Inside a drone's body, air must pass through a 30 x 30 x 10 mm fan that blows aft, and not round it. The frame for this fan stands between a floor at z = 0 and a deck at z = 45, on two 6 mm pillars at x = -38, y = ±19 from the aircraft's centre. Side covers lie against it at y = ±28 up to z = 38, then slope in to y = ±24.3 at z = 43, and are held here by M3 screws at x = -38, z = 18. Two 6.3 mm battery leads cross the floor within y = ±10, up to just under z = 14. Four thinner leads pass beside and below them within y = ±13.5, and the speed controller's tabs reach back to x = -34 within y = ±12. Room for five thin leads a side is needed along the covers between z = 25 and 36. There are 150 aircraft a year.

One piece has to be bulkhead, fan mount and anchor for the covers, with openings in three directions. Nylon powder printing makes that in PA12 without a mould, and 150 a year would hardly repay one.

The frame is 12 mm thick and fills the body's section. A 2 mm web with a 28 mm opening carries the fan, held by two M3 bolts at its upper corners. The fan's centre is raised to z = 29.5, so that an arch 29 wide and 14 high passes the battery leads beneath it. Slots with 6.4 mm ends slide down over the pillars, and floor and deck then trap the frame without screws of its own. Each side has a 4 mm hole for an M3 insert and a 4.4 mm deep slot for thin leads. A sunk arrow shows which way the fan blows.

The print alone would not keep air from passing round the fan: about 330 mm² stays open round the leads in the arch and 90 mm² in the two side slots, against 616 mm² in the fan's opening, and the fan's own pressure would drive air back through them. Soft flame-retardant foam therefore closes both. It is 8 mm thick and flush with the frame's aft face, which keeps it 1 mm behind the speed controller's tabs. A piece of 31 x 15 mm is glued to the fan's underside and slit from below, so that the frame still comes down over the leads. One of 5 x 12 mm is glued into each side slot and slit from the cover's side; the thin leads are laid into it before the cover goes on and presses it shut.

The part in CadQuery (millimetres):

```python
"""Rear fan frame."""

import cadquery as cq

SIDES = (1, -1)
M3_FREE = 3.4
INSERT_D = 4
LEAD_IN = 0.5
POST_H = 45
BODY_HALF, DECK_HALF, WALL = 30, 24, 2
MIDDLE_POST = (38, 19)
PRINT_PLAY = 0.4
BODY_FAN = 30
BODY_FAN_T = 10
BODY_FAN_BORE = 28
BODY_FAN_HOLES = 24
BODY_FAN_Z, ARROW_L, ARROW_Z, ARROW_DEPTH = {1: 16, -1: 29.5}, 8, 7, 0.6  # height of the fan's centre: -1 is this frame, 1 a like one further forward, not built here; then the arrow's length, height and depth
FRAME_X, FRAME_ARCH, COVER_SCREW_Z = (31, 43), (29, 14), 18
LANES = 5
LANE_Z = 26
LANE_PITCH = 2.3
LANE_DEPTH = 4.4
SLEEVE_ID = 6.4
SHOULDER_Z = 39

end = -1

(x, y), (web, back), inner = MIDDLE_POST, FRAME_X, BODY_HALF - WALL
fan_z, lanes = BODY_FAN_Z[end], (LANE_Z - 1.3, LANE_Z + (LANES - 1) * LANE_PITCH + 1.3)
middle, depth = end * (web + back) / 2, back - web
across = cq.Workplane("YZ", origin=(middle, 0, 0))

side = [(inner, 0), (inner, SHOULDER_Z - 1.5), (DECK_HALF, POST_H - 2.2), (DECK_HALF, POST_H)]
piece = across.polyline(side + [(-u, v) for u, v in reversed(side)]).close().extrude(depth / 2, both=True)

fan = (
    cq.Workplane("XY", origin=(end * (back - BODY_FAN_T / 2), 0, 0))
    .box(BODY_FAN_T, BODY_FAN + PRINT_PLAY, POST_H, centered=(True, True, False))
)
sleeves = (
    cq.Workplane("XY", origin=(end * x, 0, 0))
    .box(SLEEVE_ID, 2 * y + SLEEVE_ID, POST_H, centered=(True, True, False))
    .edges("|Z")
    .fillet(SLEEVE_ID / 2 - 0.1)
)
piece = piece.cut(fan).cut(sleeves)

bore = across.center(0, fan_z).circle(BODY_FAN_BORE / 2).extrude(depth, both=True)
fan_screws = (
    across.pushPoints([(s * BODY_FAN_HOLES / 2, fan_z + BODY_FAN_HOLES / 2) for s in SIDES])
    .circle(M3_FREE / 2)
    .extrude(depth, both=True)
)
cover_screws = (
    cq.Workplane("XZ")
    .center(end * x, COVER_SCREW_Z)
    .circle(INSERT_D / 2)
    .extrude(inner, both=True)
)
lane_slots = (
    across.pushPoints([(s * (inner - LANE_DEPTH / 2), sum(lanes) / 2) for s in SIDES])
    .rect(LANE_DEPTH, lanes[1] - lanes[0])
    .extrude(depth / 2, both=True)
)
piece = piece.cut(bore).cut(fan_screws).cut(cover_screws).cut(lane_slots)

tip, heel = middle - ARROW_L / 2, middle + ARROW_L / 2
arrow = [(tip, ARROW_Z), (heel, ARROW_Z - ARROW_L / 4), (heel, ARROW_Z + ARROW_L / 4)]  # points aft: the fan's own arrow is set the same way
for face_y in (inner, ARROW_DEPTH - inner):
    piece = piece.cut(
        cq.Workplane("XZ", origin=(0, face_y, 0)).polyline(arrow).close().extrude(ARROW_DEPTH)
    )

# a lead-in chamfer on the sleeve bores, open downward
for s in SIDES:
    mouth = cq.Solid.makeCone(
        SLEEVE_ID / 2 + LEAD_IN, SLEEVE_ID / 2 - LEAD_IN, 2 * LEAD_IN, pnt=cq.Vector(end * x, s * y, 0)
    )
    piece = piece.cut(cq.Workplane(obj=mouth))

# the battery's leads pass under the rear fan; slit foam, fitted after printing, closes the room round them and in the side slots
arch = (
    cq.Workplane("XY", origin=(middle, 0, 0))
    .box(depth, FRAME_ARCH[0], FRAME_ARCH[1], centered=(True, True, False))
)
result = piece.cut(arch)
```
